A rubber band drives each front wheel of a small wooden toy. This piece takes the band and turns the wheel; it also limits how far the axle slides sideways.

Datum: the wheel's inner edge, z outward.
- The wheel's boss is 5 mm round with flats 4.2 mm apart, from its end at z = -2.4 to a shoulder at z = -0.2. A child pushes this piece on; it must stay on.
- The 2 mm axle passes through.
- A fixed wooden plate has its face at z = -5.7. Leave 0.5 mm of float.
- Band: 1 × 1 mm rubber, from a pulley with 14.4 mm root radius, 61.6 mm away, groove centre at z = 1.9. The wheel must turn 3.3 times as fast as that pulley.

Torque: 1.5 N mm. Keep within 20 mm diameter. Yearly need: 100,000.

The ratio comes first. At the middle of the band, (14.4 + 0.5) / 3.3 is 4.5 mm, so the groove's root is 8 mm across. The groove's centre lies at z = -2, which sets the band 3.7 degrees askew. Its V opens from 1.2 mm at the root, between flanges 11 mm across with rounded edges, so the band is led in rather than cut.

A flatted socket, 2.2 mm deep, fits the boss with 0.04 mm of squeeze. The flats carry the torque and the squeeze keeps the piece on. Between socket and groove 1.5 mm of wall remains.

Toward the plate a nose, 4.5 mm across at its foot and 3.9 mm at its tip, ends at z = -5.2 and gives the 0.5 mm of float. Being small, it rubs with little drag. The axle's hole is 2.2 mm, so it adds no second press fit.

Polypropylene slides well on wood and moulds cheaply at this number. Two slides form the groove.

The model, in FreeCAD:

```python
"""Axle pulley. Takes a band, and turns its wheel by the flats of the hub's boss"""

import math

import FreeCAD as App
import Part
from FreeCAD import Vector

ROD_D = 2  # toy shaft wire
RUN_HOLE = ROD_D + 0.2
LEAD_IN = 0.3
PLY = 2
BOX_HALF = 9.5
FLANGE = 0.8
FLANGE_R = 0.3  # the edge that the band passes
GROOVE_W = 1.2
AXLE_L = 44
AXLE_FLOOR = 4.8  # the bottom of the hub's bore, on which all four wheels stop
HUB_BOSS = (5, -2.4)  # diameter, where it begins
SPIGOT = (4.2, 2.2)  # two flats on the boss's end: across them, length
SHEAVE_R, SHEAVE_D = 4, 11  # at the groove's root, and over the flanges
SHEAVE_LEVELS = (-3.8, HUB_BOSS[1] + SPIGOT[1])
SHEAVE_NOSE, AXLE_PLAY = 4.5, 0.5  # the nose is the front axle's end stop, so far from the plate
SPIGOT_TIGHT = 0.04
FRONT_X = BOX_HALF  # inner face of the fixed plate; this and WHEEL_X are measured from the toy's middle
WHEEL_X = AXLE_L / 2 - AXLE_FLOOR


def flatted(diameter, flats):
    """A round with two flats, which face +y and -y."""
    r, y = diameter / 2, flats / 2
    x = math.sqrt(r**2 - y**2)
    a, b, c, d = Vector(x, -y, 0), Vector(x, y, 0), Vector(-x, y, 0), Vector(-x, -y, 0)
    return Part.Face(Part.Wire([
        Part.Arc(a, Vector(r, 0, 0), b).toShape(),
        Part.LineSegment(b, c).toShape(),
        Part.Arc(c, Vector(-r, 0, 0), d).toShape(),
        Part.LineSegment(d, a).toShape(),
    ]))


(back, front), outer, nose = SHEAVE_LEVELS, SHEAVE_D / 2, SHEAVE_NOSE / 2
middle, tip = (back + front) / 2, FRONT_X + PLY + AXLE_PLAY - WHEEL_X

points = [
    (0, tip), (nose - LEAD_IN, tip), (nose, back), (outer, back), (outer, back + FLANGE),
    (SHEAVE_R, middle - GROOVE_W / 2), (SHEAVE_R, middle + GROOVE_W / 2),
    (outer, front - FLANGE), (outer, front), (0, front), (0, tip)]
section = Part.Face(Part.makePolygon([Vector(x, 0, z) for x, z in points]))
pulley = section.revolve(Vector(0, 0, 0), Vector(0, 0, 1), 360)

# the flanges' edges on the groove's side
groove_edges = [
    e for e in pulley.Edges
    if isinstance(e.Curve, Part.Circle)
    and abs(e.Curve.Radius - outer) < 1e-4
    and back + FLANGE / 2 < e.CenterOfMass.z < front - FLANGE / 2]
pulley = pulley.makeFillet(FLANGE_R, groove_edges)

socket = flatted(HUB_BOSS[0] - SPIGOT_TIGHT, SPIGOT[0] - SPIGOT_TIGHT)
socket = socket.translated(Vector(0, 0, front)).extrude(Vector(0, 0, -SPIGOT[1]))
pulley = pulley.cut(socket)

# the socket's mouth
mouth_edges = [
    e for e in pulley.Edges
    if all(abs(v.Z - front) < 1e-4 and math.hypot(v.X, v.Y) < SHEAVE_R for v in e.Vertexes)]
pulley = pulley.makeChamfer(LEAD_IN, mouth_edges)

pulley = pulley.cut(Part.makeCylinder(RUN_HOLE / 2, front - tip, Vector(0, 0, tip)))
pulley = pulley.cut(Part.makeCone(RUN_HOLE / 2 + LEAD_IN, RUN_HOLE / 2, LEAD_IN, Vector(0, 0, tip)))

result = pulley
Part.show(result)
```
